We need the sliding half of a floor pedestal's height adjustment. It holds up a flat head plate and hangs on two thin M18 nuts, each 9 mm high. The lower nut rests on a fixed tube with an 18.8 mm bore, 167 mm deep.

Take the plate's underside as datum:
- The tube's end is 29.1 mm below it at the lowest setting and 79.1 mm at the highest. The upper nut needs one free turn of 2.5 mm at the lowest.
- Four weld projections, 1 mm high, lie within 12.5 mm of the axis.
- Screw necks under the plate begin 18 mm from the axis.
- The beams above the plate start 13.5 mm from the axis and should have support beneath their ends.

It carries 22,000 N axially, or 4,450 N at 18 mm off the axis. The head may tilt 1° at most. 1,200,000 a year.

Tilt decides the length. With 0.8 mm of play in the bore, 1° needs about 46 mm of stud in the tube at the highest setting, so at least 125 mm in all for the play alone. I make it 150 mm, which leaves 71 mm inside and 0.65° of tilt from the play.

A 34 mm collar carries the plate. Its rim reaches under the beams' ends and stays 1 mm clear of the screw necks. A recess 26 mm wide and 1 mm deep takes the weld projections, so the plate beds on the rim and not on the welds.

The collar is 6 mm high and a plain neck of 2.5 mm follows. With two nuts on, 2.6 mm is left for the free turn.

At this volume the stud is cold-headed from C10C, with collar and recess upset in one blow and the thread rolled. The off-axis load puts about 270 MPa in the thread core if nothing else steadies the head. At the highest setting it then also bends the 55 mm of stud between collar and nuts by about 0.4°, which with the play makes 1.05°. So at 150 mm the stud misses the 1° limit and must be longer. At 180 mm it keeps 101 mm in the tube at the highest setting, and play and bending come to 0.45° + 0.41° = 0.86°, which leaves 0.14° for what the stud bends inside the tube. At the lowest setting it reaches 151 mm down, and the tube is 167 mm deep. The off-axis case still needs a test, with the head's tilt measured under load.

The part in FreeCAD (millimetres):

```python
"""Stud."""

import FreeCAD as App
import Part
from FreeCAD import Vector

DENT_H = 1
STUD_D, STUD_PITCH, STUD_L = 18, 2.5, 150  # ISO 261 M18
STUD_BLANK, STUD_POINT = 16.25, 1  # with its zinc the rolled thread stays within ISO 965 6g
COLLAR_D, COLLAR_H, COLLAR_R = 34, 6, 0.5  # weld collar; the head beds on its rim, under the stringers' ends
RECESS_D = 26  # the projections are welded to its floor
THREAD_TOP = COLLAR_H + STUD_PITCH  # below the stud's top

collar = Part.makeCylinder(COLLAR_D / 2, COLLAR_H, Vector(0, 0, -COLLAR_H))
rims = [e for e in collar.Edges if isinstance(e.Curve, Part.Circle)]
collar = collar.makeFillet(COLLAR_R, rims)

neck = Part.makeCylinder(STUD_BLANK / 2, THREAD_TOP - COLLAR_H, Vector(0, 0, -THREAD_TOP))

thread = Part.makeCylinder(STUD_D / 2, STUD_L - THREAD_TOP, Vector(0, 0, -STUD_L))
point = [e for e in thread.Edges if e.BoundBox.ZMax < -STUD_L + STUD_POINT]
thread = thread.makeChamfer(STUD_POINT, point)

recess = Part.makeCylinder(RECESS_D / 2, DENT_H, Vector(0, 0, -DENT_H))

stud = collar.fuse(neck).fuse(thread).cut(recess)

result = stud
Part.show(result)
```
